Radio noise must not leave a disk enclosure through its 24 bay mouths, so each tray carries a conductive screen that lets 0.55 l/s of air pass and connects the tray to the metal round it; that makes 48,000 a year. Measured from the tray's middle and the case's front edge, it is held between a plastic front whose rim ends 12 mm back and the steel tray behind; the left wall is 54 mm from the middle, the tray or deck above 14.5 mm up, and at the right one stop tab per bay, 12.4 mm back and reaching in to 52.6 mm, sits 8.2 mm above or below mid-height, depending on the row; on the other side of mid-height a screw collar starts 12.3 mm back and reaches in to 53 mm. Two 2.2 mm screws cross it 33.5 mm left and 24 mm right of the middle, a button's foot slides on its right half, and at the left the open lever comes back to 5.7 mm at its corner, 49.5 mm from the middle, and to about 4 mm at 52.5 mm from it, with cams that swing within 6.3 mm of mid-height.

One piece of stainless spring steel, 0.2 mm thick, is both screen and contact springs. A progressive die suits the number.

The plate has 28 hexagonal holes, 3.9 mm across with 0.8 mm webs. Together they open 369 mm², so the air passes at 1.5 m/s. The right half has no hexagons beyond the air path, and a strip runs on to the right for the button's foot.

Fingers reach out on all four sides, and each is bent further than its neighbour allows so that it presses:

- **Left:** two, by 0.5 mm. They stand 8.5 mm off mid-height, outside the cams, and touch the wall 7.5 mm back, behind the open lever.
- **Top:** nine at a 10 mm pitch, by 0.3 mm.
- **Right:** two, by 0.3 mm. Only one meets a stop in any bay, and the other is bent by 0.4 mm on the screw collar, but with both the same tray fits every row.
- **Bottom:** eight at a 10 mm pitch, by 0.3 mm, where the tray stands on a deck.

Where another tray lies below, that tray's top fingers close the gap, but under the eight trays that stand on a deck a slot 0.8 mm high and 88 mm wide stays open without the bottom fingers. It passes noise above about 1.7 GHz, and the disks' SATA links run at 3 GHz. With them no opening there is wider than 12 mm, which passes noise only above about 12 GHz.

The bottom fingers run forward under the plastic front, which leaves 1.1 mm over the deck; the steel tray behind leaves only 0.8 mm. Their round bends so go in first and ride onto the deck. The other 16 trays don't need them, and there they hang just clear of the front below, but one shield fits every row. They stand midway between the top fingers of a tray below, 2.5 mm clear on each side, because those pass them when that tray slides.

Bends have a radius of at least 0.8 mm, four thicknesses, because hard strip cracks on tighter ones.

The part in CadQuery (millimetres):

```python
"""Shield."""

import math
import cadquery as cq

WIDTH = 442.4
SHEET = 0.8
BASE_T = 1.2
WALL_OUT = WIDTH / 2 - SHEET
WALL_IN = WALL_OUT - BASE_T
COLUMN, ROW = WALL_IN / 2, 28.2
BAY_W, BAY_H = COLUMN - 2 * SHEET, ROW - SHEET
STOP_Y = 12.4
FACE_XS = (-49.3, 53.4)
FACE_H = 26.2
HEX_AF, HEX_PITCH, HEX_X = 3.9, 4.7, -25.9
PIVOT_X = -44
KNUCKLE_R = 3
BUTTON_FOOT_X = 49
BEZEL_Z = -12
BEZEL_SCREW_XS = (-33.5, 24)
SHIELD_T, FINGER_UP, FINGER_W, FINGER_PRESS = 0.2, 8.5, 3, 0.6  # the fingers are drawn free, into the wall that they press on
FINGER_Y = 7.5  # their crests; the tips, when pressed, stay behind the open lever
TOP_FINGER_XS, TOP_FINGER_W, WING_UP, WING_W, WING_PRESS = range(-40, 41, 10), 2.5, 7.8, 6, 0.3
LOW_FINGER_XS = range(-35, 36, 10)  # midway between the top fingers of the tray below, which pass them when it slides
PAN_Y = SHIELD_T - BEZEL_Z
SIDES = (-1, 1)
LEFT, RIGHT = 1, -1


def bent_strips(planes, points, t, radius, side, width):
    """Strips of sheet: one face follows the points in each plane, and the metal lies to that side, outside the bends."""
    points = [cq.Vector(*p) for p in points]
    normals = [cq.Vector(a.y - b.y, b.x - a.x).normalized() * side for a, b in zip(points, points[1:])]
    bends = []
    for corner, n1, n2 in zip(points[1:], normals, normals[1:]):
        middle = (n1 + n2).normalized()
        bends.append((corner - middle * (radius / middle.dot(n1)), n1, middle, n2))

    start, end = points[0] + normals[0] * t, points[-1] + normals[-1] * t
    outer = radius + t
    strips = []
    for plane in planes:
        strip = plane.moveTo(points[0].x, points[0].y)
        for centre, n1, middle, n2 in bends:
            p = centre + n1 * radius
            strip = strip.lineTo(p.x, p.y).threePointArc(centre + middle * radius, centre + n2 * radius)
        strip = strip.lineTo(points[-1].x, points[-1].y).lineTo(end.x, end.y)
        for centre, n1, middle, n2 in reversed(bends):
            p = centre + n2 * outer
            strip = strip.lineTo(p.x, p.y).threePointArc(centre + middle * outer, centre + n1 * outer)
        strips.append(strip.lineTo(start.x, start.y).close().extrude(width / 2, both=True))
    return strips


y, root, top, r = -BEZEL_Z, PIVOT_X - KNUCKLE_R, FACE_H / 2 - 1, 4 * SHIELD_T
crest = ROW - BAY_H / 2 + WING_PRESS

# Earthing fingers: on the left wall, on the right wall's stop, and on the tray or deck above
fingers = [(root + 0.5, y), (root - 4.2, y), (SHIELD_T - FINGER_PRESS - BAY_W / 2 - 0.1, FINGER_Y), (0.9 - BAY_W / 2, FINGER_Y - 2.1)]
strips = bent_strips([cq.Workplane("XY").workplane(offset=s * FINGER_UP) for s in SIDES], fingers, SHIELD_T, r, RIGHT, FINGER_W)
wings = [(-root - 0.5, PAN_Y), (-root + 0.8, PAN_Y), (FACE_XS[1], STOP_Y + WING_PRESS)]
strips += bent_strips([cq.Workplane("XY").workplane(offset=s * WING_UP) for s in SIDES], wings, SHIELD_T, r, RIGHT, WING_W)
fingers = [(PAN_Y, top - 0.5), (PAN_Y, top + 1.1), (y + 6.3, crest - SHIELD_T + 0.05), (y + 8, crest - 1.1)]
strips += bent_strips([cq.Workplane("YZ").workplane(offset=x) for x in TOP_FINGER_XS], fingers, SHIELD_T, 1.5 * r, LEFT, TOP_FINGER_W)
# and forward under the plastic front, on a deck below, which lies as far from the middle as the one above
fingers = [(y, 0.5 - top), (y, -top - 2), (y - 6, SHIELD_T - crest), (y - 7.5, 0.9 - crest)]
strips += bent_strips([cq.Workplane("YZ").workplane(offset=x) for x in LOW_FINGER_XS], fingers, SHIELD_T, r, LEFT, TOP_FINGER_W)

# the button's track
track = (
    cq.Workplane("ZX", origin=(0, y, 0))
    .rect(7, BUTTON_FOOT_X + 0.3, centered=(True, False))
    .extrude(SHIELD_T)
    .edges("|Y")
    .fillet(1)
)
hexes = [(row * HEX_PITCH * math.sqrt(3) / 2, HEX_X + (k + abs(row) / 2) * HEX_PITCH) for row in (-1, 0, 1) for k in range(10 - abs(row))]
shield = (
    cq.Workplane("ZX", origin=(0, y, 0))
    .rect(2 * top, -2 * root)
    .extrude(SHIELD_T)
    .edges("|Y")
    .fillet(1)
    .union(track)
    .pushPoints(hexes)
    .polygon(6, HEX_AF / math.cos(math.pi / 6))
    .cutBlind(SHIELD_T)
    .pushPoints([(0, x) for x in BEZEL_SCREW_XS])
    .circle(1.3)
    .cutBlind(SHIELD_T)
)
for strip in strips:
    shield = shield.union(strip)

result = shield
```
